A hundred times a year we need the skin that closes the front half of a service robot's electronics bay against splashes. From the centre line, the mid-axle line and the floor: it wraps a deck 506 mm wide at 402 mm, whose front edge lies at 488 mm with 48 mm corner radii, meets the rear skin at 29 mm ahead, and presses into 3 mm foam under a plate at 567 mm. Posts with M6 threads at 445 and 535 mm touch it on both flanks, 78 and 360 mm ahead, and in front, 135 mm to each side. It must let cables through to a cabinet in front (220 × 112 mm about 502 mm up), give a hand access on the left (232 × 116 mm, centred 219 mm ahead, 484 mm up), and pass two fittings of up to 22 mm on the right, at 219 mm ahead, 474 mm up and 144 mm ahead, 421 mm up. These sit in the wall of a basin that lies flat against the skin and covers the holes round them.

This is a skin held by posts on three sides, so 1.5 mm 5052 aluminium is stiff enough. It is laser-cut, bent round two 50 mm corners and powder-coated; no mould is needed for 100 a year.

Outside it measures 510 mm, which leaves 0.5 mm round the deck. It runs from 402 to 565 mm, so its upper edge squeezes the foam from 3 to 2 mm. At the rear it stops 0.4 mm short of the joint line. The rear skin does the same, and the 0.8 mm slot between them, 163 mm high on each flank, would let splashes in if it were left bare. So aluminium-backed butyl tape 25 mm wide closes each slot from inside, from the deck to the skin's upper edge. It goes on when both skins are screwed to their posts and before the plate is fitted, grips 12 mm of each skin, and is renewed whenever a skin has been off.

Twelve 7 mm holes take the posts' M6 screws with a little room to shift. The cable opening has 12 mm corner radii. The access window on the left has eight holes for pressed-in M4 nuts, 10 mm above and below its edges, so a lid can be screwed on from outside without reaching in. Two 24 mm holes on the right clear the fittings.

CAD program (CadQuery, mm):

```python
"""Front skirt."""

import cadquery as cq

SIDES = (-1, 1)
CLINCH_HOLE = {4: 5.4, 5: 6.4, 6: 8.7}  # self-clinching nuts
SKIN = 1.5
PLATE = 3
SEAM = 0.4  # each skin stops this far short of the joint line; butyl tape inside closes the slot
HULL_TOP = 352
BEAM_H = 50
DECK_Z = HULL_TOP + BEAM_H
SKIRT_X = 255
SKIRT_FRONT = -490
SKIRT_TOP = 570
SKIRT_SPLIT = -29
SKIRT_R = (50, 22)  # front and rear corners
FOAM_SQUEEZED = 2
SKIRT_RIM = SKIRT_TOP - PLATE - FOAM_SQUEEZED
POST = 20
POST_Y, POST_SIDE_Z = (-360, -78, 20, 400), (445, 535)
FRONT_POSTS = [(s * 135, SKIRT_FRONT + SKIN + POST / 2) for s in SIDES]
HATCHES = {"service": (sum(POST_Y[:2]) / 2, 232), "fuse": (sum(POST_Y[2:]) / 2, 330)}  # middle and width of the access windows; the fuse window is in the rear skin
HATCH_Z = 484
HATCH_H = 116
HATCH_SCREW_OUT = 10
TOWER_W = 120
TOWER_AT = (-SKIRT_X - TOWER_W / 2, (POST_Y[0] + POST_Y[1]) / 2)
MIST_LEAD_Z = 474
HIGH_LEVEL_AT = (75, 421)  # the lower fitting on the right: its distance behind the upper one, and its height

end = SKIRT_SPLIT - SEAM
skirt = (
    cq.Workplane("XY", origin=(0, SKIRT_FRONT, DECK_Z))
    .box(2 * SKIRT_X, end - SKIRT_FRONT, SKIRT_RIM - DECK_Z, centered=(True, False, False))
    .edges("|Z and <Y")
    .fillet(SKIRT_R[0])
    .faces("|Z or >Y")
    .shell(-SKIN)
)

left = cq.Workplane("YZ", origin=(-SKIRT_X, 0, 0))
right = cq.Workplane("YZ", origin=(SKIRT_X, 0, 0))
front = cq.Workplane("XZ", origin=(0, SKIRT_FRONT, 0))

side_post_holes = (
    left.pushPoints([(y, z) for y in POST_Y[:2] for z in POST_SIDE_Z])
    .circle(7 / 2)
    .extrude(2 * SKIRT_X)
)
front_post_holes = (
    front.pushPoints([(x, z) for x, _ in FRONT_POSTS for z in POST_SIDE_Z])
    .circle(7 / 2)
    .extrude(-SKIN)
)
skirt = skirt.cut(side_post_holes).cut(front_post_holes)

# cable way to the cabinet
cable_way = front.center(0, 502).rect(220, 112).extrude(-SKIN).edges("|Y").fillet(12)
skirt = skirt.cut(cable_way)

hatch_y, hatch_width = HATCHES["service"]
hatch_window = (
    right.center(hatch_y, HATCH_Z)
    .rect(hatch_width, HATCH_H)
    .extrude(-SKIN)
    .edges("|X")
    .fillet(10)
)
hatch_screws = (
    right.center(hatch_y, HATCH_Z)
    .rarray(hatch_width / 3, HATCH_H + 2 * HATCH_SCREW_OUT, 4, 2)
    .circle(CLINCH_HOLE[4] / 2)
    .extrude(-SKIN)
)
skirt = skirt.cut(hatch_window).cut(hatch_screws)

tower_holes = (
    left.pushPoints([(TOWER_AT[1], MIST_LEAD_Z), (TOWER_AT[1] + HIGH_LEVEL_AT[0], HIGH_LEVEL_AT[1])])
    .circle(24 / 2)
    .extrude(SKIN)
)
skirt = skirt.cut(tower_holes)

result = skirt
```
